In the spring balancer of a robot arm, this rod pulls a piston against the springs. Lengths are from its piston end.
- Pull: up to 35 kN, over a stroke of 221 mm.
- Piston: an M48 × 2 thread lies round the rod from 6 to 45 mm; a collar stops the rod at 0.
- A fixed 30 mm guide bar reaches up to 458 mm into the rod. It runs in two bushes, each 34 mm outside and 30 long, at the piston end.
- Eye: a solid M36 × 2 stud, 40 mm long, whose 50 mm shoulder meets the rod at 585.
- Neither joint may work loose; 8 mm dowels are foreseen at 32 and 557.
- A bronze ring of 48.3 mm bore slides on the rod between 307 and 570.
- Needed: 1,500 a year.

The guide bar makes the rod a tube, so I saw it from C45 tube, 48 mm outside and 33 inside. The bore clears the bar by 1.5 mm all round and is reamed to 34 only for the first 60 mm, where the bushes sit.

The weakest full section is the root of the piston thread over the bush seat, about 722 mm². There 35,000 / 722 gives 48 MPa, which C45 bears easily.

Both ends seat hard, the rod on the piston's collar and the eye's shoulder on the rod. Flats 41 mm across, from 80 to 104 mm, take the spanner for the piston's joint and never reach the bronze ring. The eye goes on when the flats are already shut in by the springs, but before the balancer's lid, which would bar the way to the piston. For that joint a press holds the piston 60 mm in from its rest, and a clamp with soft jaws grips the rod where it stands out of the ring. Once the eye is tight and doweled, it is pinned to the press's frame and holds the springs' 24 kN while the ram makes way for the lid. The press then lets the rod back slowly. A thread comes tight at any angle, so the dowel holes are reamed through both pieces afterwards. The hole at 32 breaks into the bush seat, so the bushes are pressed in only once it is reamed and deburred. The hole at 557 passes under the bronze ring, so its edge is rounded and its dowel sunk 1 mm below the surface.

The eye's stud closes the far end, and the bar would pump air in the bore. A 4 mm vent at 70 mm, just past the bushes, lets it out. Hard chrome gives the ring a smooth surface that resists rust.

CAD program (build123d, mm):

```python
"""Piston rod."""

import math
from collections import namedtuple
from build123d import *

LEAD_IN = 0.8
PITCH = {3: 0.5, 4: 0.7, 5: 0.8, 6: 1, 8: 1.25, 10: 1.5, 12: 1.75, 16: 2, 20: 1.5, 24: 3, 36: 2, 48: 2}
ROD_BUSH = (30, 34, 30)
ROD_D = 48
ROD_BORE = 33
ROD_LENGTH = 585
EYE_REACH = 70
EYE_THREAD = 36
ROD_FLATS = (41, 80, 104)
PISTON_HUB = 84
PISTON_COLLAR = 5
X, Y, Z = Vector(1, 0, 0), Vector(0, 1, 0), Vector(0, 0, 1)
CUT = Mode.SUBTRACT


def at(point, out=Z):
    out = Vector(out).normalized()
    guide = X if abs(out.X) < 0.9 else Y
    return Plane(origin=point, x_dir=guide - out * guide.dot(out), z_dir=out)


def level(z):
    return Plane.XY.offset(z)


def outline(points):
    """A polygon; a third number rounds that corner."""
    corners = []
    for before, here, after in zip([points[-1], *points], points, [*points[1:], points[0]]):
        tip, radius = Vector(*here[:2]), here[2] if len(here) > 2 else 0
        a, b = (Vector(*before[:2]) - tip).normalized(), (Vector(*after[:2]) - tip).normalized()
        half = math.radians(a.get_angle(b)) / 2
        reach = radius and radius / math.tan(half)
        corners.append([tip + a * reach, tip + (a + b).normalized() * (radius / math.sin(half) - radius), tip + b * reach] if radius else [tip])
    return closed(corners)


def closed(corners):
    edges = []
    for corner, following in zip(corners, [*corners[1:], corners[0]]):
        if len(corner) == 3:
            edges.append(Edge.make_three_point_arc(*corner))
        edges.append(Edge.make_line(corner[-1], following[0]))
    face = Face(Wire(edges))
    return face if face.normal_at().Z > 0 else -face


def box(u0, u1, v0, v1, corner=0):
    return outline([(u0, v0, corner), (u1, v0, corner), (u1, v1, corner), (u0, v1, corner)])


def stepped(outside, inside=(), edge=0.5):
    """The half section of a turned piece from steps (diameter, from, to), with a lead-in at each end."""
    def run(steps, way):
        points = [(d / 2, z) for d, *span in steps for z in span]
        (r0, z0), (r1, z1) = points[0], points[-1]
        return [(r0 + way * edge, z0), (r0, z0 + edge), *points[1:-1], (r1, z1 - edge), (r1 + way * edge, z1)] if edge else points
    return run(outside, -1) + (run(inside, 1)[::-1] if inside else [(0, outside[-1][2]), (0, outside[0][1])])


def tube(bore, outside, z0, z1, edge=0.5):
    return stepped([(outside, z0, z1)], [(bore, z0, z1)], edge)


def turned(section, plane=Plane.XY, mode=Mode.ADD):
    revolve(plane.location * (Plane.XZ * outline(section)), Axis(plane.origin, plane.z_dir), mode=mode)


def slab(planes, sketch, start, stop, edge=0, mode=Mode.ADD):
    """The sketch drawn out along the normal of each plane, with rounded edges if asked."""
    solid = Solid.extrude(Pos(0, 0, start) * sketch, (0, 0, stop - start))
    if edge:
        rims = solid.edges().group_by(Axis.Z)
        solid = solid.fillet(edge, rims[0] + rims[-1])
    add([plane.location * solid for plane in (planes if isinstance(planes, list) else [planes])], mode=mode)


Cut = namedtuple("Cut", "kind name planes d depth fine", defaults=[False])


def drilled(name, planes, d, depth):
    return Cut("drill", name, planes, d, depth)


def reamed(name, planes, d, depth):
    return Cut("ream", name, planes, d, depth)


def tapped(name, planes, size, depth):
    return Cut("tap", name, planes, size, depth)


def pilot_hole(cut):
    """Diameter and full depth of the drill that goes first."""
    if cut.kind == "tap":
        return round(cut.d - PITCH[cut.d] + 0.01, 1), cut.depth + 3 * PITCH[cut.d]
    return (cut.d - (0.2 if cut.d <= 13 else 0.5), cut.depth + 1) if cut.kind == "ream" else (cut.d, cut.depth)


def machined(cuts, pointed=False):
    """Seats with their lead-in, spot faces, and holes with the drill's point."""
    tools = []
    for cut in cuts:
        r = cut.d / 2
        if cut.kind in ("face", "spigot"):
            continue
        if cut.kind == "back":
            turned(tube(cut.d, 2 * cut.d, 0, cut.depth, 0), *cut.planes, CUT)
            continue
        if cut.kind == "bore":
            wall = [(r + LEAD_IN, 0), (r, -LEAD_IN), (r, -cut.depth), (0, -cut.depth)]
        elif cut.kind in ("spot", "counterbore") or cut.kind == "ream" and not pointed:
            wall = [(r, 0), (r, -cut.depth), (0, -cut.depth)]
        else:
            d, depth = pilot_hole(cut)
            wall = list(dict.fromkeys([(r, 0), (r, -cut.depth), (d / 2, -cut.depth), (d / 2, -depth), (0, -depth - 0.3 * d)]))
        tool = Solid.revolve(Plane.XZ * outline([(0, 0), *wall]), 360, Axis.Z)
        tools += [plane.location * tool for plane in cut.planes]
    if tools:
        add(tools, mode=CUT)


PISTON_PIN, EYE_PIN = at((PISTON_HUB / 2, 0, 37), X), at((ROD_D / 2, 0, -EYE_REACH - 28), X)
ROD_CUTS = [reamed("bush seat", [at((0, 0, 0), -Z)], ROD_BUSH[1], 2 * ROD_BUSH[2]), drilled("thread relief", [level(ROD_LENGTH)], EYE_THREAD + 0.5, 7),
            reamed("lock pins", [at((ROD_D / 2, 0, z), X) for z in (PISTON_PIN.origin.Z - PISTON_COLLAR, ROD_LENGTH + EYE_REACH + EYE_PIN.origin.Z)], 8, 9),
            tapped("eye thread", [level(ROD_LENGTH - 7)], EYE_THREAD, 39), drilled("vent", [at((ROD_D / 2, 0, 70), X)], 4, 9)]
ROD_FLAT_FACES = [Plane((0, way * ROD_FLATS[0] / 2, 0), Z, Y * way) for way in (-1, 1)]

with BuildPart() as rod:
    turned(tube(ROD_BORE, ROD_D, 0, ROD_LENGTH, 0))
    slab(ROD_FLAT_FACES, box(*ROD_FLATS[1:], -ROD_D / 2, ROD_D / 2), 0, ROD_D, mode=CUT)
    machined(ROD_CUTS)

result = rod.part
```
